A robot sets down a puck to have its presence checked, then picks it up again. Design the seat for it, on top of a column.

- Puck: 32 mm across, 15 mm high, lowered from above by a suction cup and set down up to 2 mm off centre.
- Column: upright profile, 40 mm square, with an M8 thread on its axis. Open cells, 6 mm square, lie in its corners, centred 15 mm from the axis both ways.
- The seat must not turn on the column if it is knocked with 50 N at its edge.
- Sensor: M6 thread 7 mm long, range 15 mm; it should look at the puck's side, from the right.
- The puck must sit flat, and stand proud enough to be taken by hand.
- One per bench, 300 benches a year.

I mill the seat from 6061-T6, 46 × 50 × 18 mm, and anodise it black.

The pocket is 33 mm across and 9 mm deep, so 6 mm of the puck stands out for fingers. A cone at its mouth opens to 37 mm, 30° from the axis. A puck may thus arrive 2.5 mm off centre and still slide in.

A low-headed M8 screw in the middle holds the seat. Its counterbore goes 5.5 mm below the pocket's floor, which keeps a 5 mm head out of the puck's way and leaves 3.5 mm of metal under it.

One central screw could let the seat turn. Two M3 screws at the front corners, 16.4 mm from the axis both ways, are threaded in the lower 8 mm, and their tips reach into the column's corner cells. A knock of 50 N at 25 mm is only 1.25 N m.

The sensor's M6 hole enters from the right, 13 mm up and 12 mm behind the middle, and opens into the pocket beside the puck.

The model, in OpenSCAD:

```openscad
// Station nest.

$fn = 96;
eps = 0.01;

puck_d = 32;
head = [46, 50, 18];
nest = 9;
eye = [12, 13];
funnel = [2, 30];  // width, angle
pegs = 16.4;

clear_3 = 3.4;
clear_8 = 9;
head_8 = 13;  // ISO 4762

w = head[0];
d = head[1];
t = head[2];
bore = puck_d / 2 + 0.5;
nest_sink = nest + 5.5;

// A hole that goes down from z = 0
module drill(diameter, depth) {
    translate([0, 0, -depth])
        cylinder(d = diameter, h = depth + eps);
}

module flat(width, height, thickness, radius = 2) {
    linear_extrude(thickness)
        offset(r = radius)
            square([width - 2 * radius, height - 2 * radius], center = true);
}

module puck_seat() {
    width = funnel[0];
    angle = funnel[1];
    rotate_extrude()
        polygon([
            [0, t + eps],
            [bore + width, t + eps],
            [bore + width, t],
            [bore, t - width / tan(angle)],
            [bore, t - nest],
            [0, t - nest]
        ]);
}

difference() {
    flat(w, d, t, radius = 3);

    puck_seat();

    translate([0, 0, t]) {
        drill(clear_8, t + eps);
        drill(head_8 + 1, nest_sink);
    }

    // their tips stand in the column's corner cells, and keep the nest from turning
    for (x = [-pegs, pegs])
        translate([x, -pegs, t]) {
            drill(3, t + eps);
            drill(clear_3, t - 8);
            drill(6.5, 3.5);
        }

    // the sensor sees the side of a puck through it
    translate([w / 2, eye[0], eye[1]])
        rotate([0, 90, 0])
            drill(6, w / 2 - 6);
}
```
